Floor and side walls of the wet pan that carries the extractor's heated and cooled units, about 20 kg, from below. Separate end walls, 529.6 mm apart, get welded on. Forty a year; water, spills, cleaning.

The pan hangs in a plate's opening, 346 x 538 mm, its floor 40 mm below the plate's top. The plate is 2 mm steel; left of the opening it is a strip 37 mm wide, with no rail under it. Datum: floor centre, x right, y rearward.

- Collars for 25 mm holes: 14 round y = -196, 14 round y = 34. Rows at ±20 mm, seven at 42 mm pitch, front row centred on x = -10.5, rear on +10.5.
- M12 sockets: same pattern round y = 204, plus (157.5, 184).
- M4: x = ±63, ±147, y = 204.
- M5: (±126, -106).
- M5 hangers, adjustable: (±160, -251), (±160, -141), (±160, -56), (±160, 124).
- Drain tube, 10 mm: (-152, -106).
- M5 earth stud: (40, -106).
- Right wall: 18 mm grommet, y = -34, 18 mm above the floor.

Water stands in this pan and people wipe it out, so it is 304 stainless, 1.2 mm thick, and passivated once the welding is done. Laser cutting puts all the floor's holes in one blank, true to each other; that matters, since glass must pass collar and block in line.

The sheet is bent to a channel 340 mm wide, 3 mm clear of the opening on each side. Rims turn outward by 12 mm and overlap the plate by 9 mm along both walls. On the right the plate bears the rim over the whole length. On the left its bare strip would give way, so there the pan's own wall is the beam: under half of the 20 kg, 98 N spread over 530 mm, a wall 41 mm high and 1.2 mm thick sags 0.14 mm at 19 MPa, and the end walls' rims pass the load to the plate. So the floor does not have to span from end to end. The hangers' screws sit 10 mm from the walls, where the floor hardly bends.

Their holes are 6 mm for M5, and this play lets each unit be centred under its collars. The sockets get 12.5 mm. The drain's hole is 10.2 mm, a close fit for welding the tube in flush.

CAD program (build123d, mm):

```python
"""Well. Origin: centre of the floor's underside, 1.2 below the face that the water stands on; z up. The y constants count from the cabinet's front, 366 before that centre."""

from build123d import *

SKIN = 1.2
TOP_Z = 852
WELL_EARTH = (40, 260)
WELL_W, WELL_Y0, WELL_Y1, WELL_Z = 340, 100, 632, 812
WELL_Y, WELL_D, WELL_UNDER = (WELL_Y0 + WELL_Y1) / 2, WELL_Y1 - WELL_Y0, WELL_Z - SKIN
WELL_SIDE_RIM = 12
COLLAR_HOLE = 25
PITCH, ROW_GAP, PER_ROW = 42, 40, 7
CHANNELS = [((k - (PER_ROW - 1) / 2 + side / 4) * PITCH, side * ROW_GAP / 2) for side in (-1, 1) for k in range(PER_ROW)]
VENT_PORT = (CHANNELS[PER_ROW - 1][0] + PITCH, -ROW_GAP / 2)
HOT_Y, SADDLE_Y, COLD_Y, MANIFOLD_Y = 170, 260, 400, 570
HOT_HANGERS = (320, 110)
COLD_HANGERS = (320, 180)
SADDLE_POST_X = 126
MANIFOLD_SCREWS = [(x, 0) for x in (-147, -63, 63, 147)]
DRAIN_AT, WELL_GROMMET = (-152, SADDLE_Y), (332, WELL_Z + 18)
DRAIN_SPIGOT = (10, 1, 25)
UP = (Align.CENTER, Align.CENTER, Align.MIN)
EX = Vector(1, 0, 0)
EZ = Vector(0, 0, 1)


def aim(at, way, x=None):
    """A place whose z points along way."""
    return Plane(at, x_dir=x, z_dir=way).location


def grid(pitches, middle=(0, 0)):
    return [(middle[0] + i * pitches[0] / 2, middle[1] + j * pitches[1] / 2) for i in (-1, 1) for j in (-1, 1)]


def at_z(points, z):
    return [(x, y, z) for x, y in points]


def shifted(points, by):
    return [(x + by[0], y + by[1]) for x, y in points]


def rod(d, length, places, way=EZ, mode=Mode.ADD):
    with Locations(*[aim(p, way) for p in places]):
        Cylinder(d / 2, length, align=UP, mode=mode)


def bore(d, depth, places, way=EZ):
    rod(d, depth, places, way, Mode.SUBTRACT)


def bent(points, t, r=None, plane=Plane.XY):
    """Section of sheet t thick that lies left of the line through points, with inner radius r."""
    line = [Vector(*p) for p in points]
    lefts = [EZ.cross((b - a).normalized()) for a, b in zip(line, line[1:])]
    mitres = [lefts[0], *((a + b) / (1 + a.dot(b)) for a, b in zip(lefts, lefts[1:])), lefts[-1]]
    other = [p + m * t for p, m in zip(line, mitres)]
    with BuildSketch(plane) as section:
        with BuildLine():
            Polyline(*line, *other[::-1], close=True)
        make_face()
        for k in range(1, len(line) - 1):
            outer, inner = (line[k], other[k]) if lefts[k - 1].cross(lefts[k]).Z > 0 else (other[k], line[k])
            fillet(section.vertices().sort_by_distance(outer)[0], (r or t) + t)
            fillet(section.vertices().sort_by_distance(inner)[0], r or t)
    return section.sketch


SADDLE_POSTS = [(s * SADDLE_POST_X, 0) for s in (-1, 1)]
PORTS = [*CHANNELS, VENT_PORT]
WELL_H = TOP_Z - WELL_UNDER
SOCKET_THREAD = (12, 1.7, 6.7)

w, rim = WELL_W / 2, WELL_W / 2 + WELL_SIDE_RIM
holes = ((COLLAR_HOLE, CHANNELS, HOT_Y), (COLLAR_HOLE, CHANNELS, COLD_Y), (SOCKET_THREAD[0] + 0.5, PORTS, MANIFOLD_Y), (4.5, MANIFOLD_SCREWS, MANIFOLD_Y), (5.5, SADDLE_POSTS, SADDLE_Y), (DRAIN_SPIGOT[0] + 0.2, [DRAIN_AT], 0),
         (6, grid(HOT_HANGERS), HOT_Y), (6, grid(COLD_HANGERS), COLD_Y), (5, [WELL_EARTH], 0))  # the hangers' play sets each block under its collars
with BuildPart() as well:  # floor and sides; the floor's screws go in with sealant, which is not drawn
    extrude(bent([(-rim, WELL_H), (-w, WELL_H), (-w, 0), (w, 0), (w, WELL_H), (rim, WELL_H)], SKIN, plane=Plane.XZ), amount=WELL_D / 2 - SKIN, both=True)
    for d, points, y in holes:
        bore(d, SKIN, at_z(shifted(points, (0, y - WELL_Y)), 0))
    bore(18, SKIN, [(w, WELL_GROMMET[0] - WELL_Y, WELL_GROMMET[1] - WELL_UNDER)], -EX)

result = well.part
```
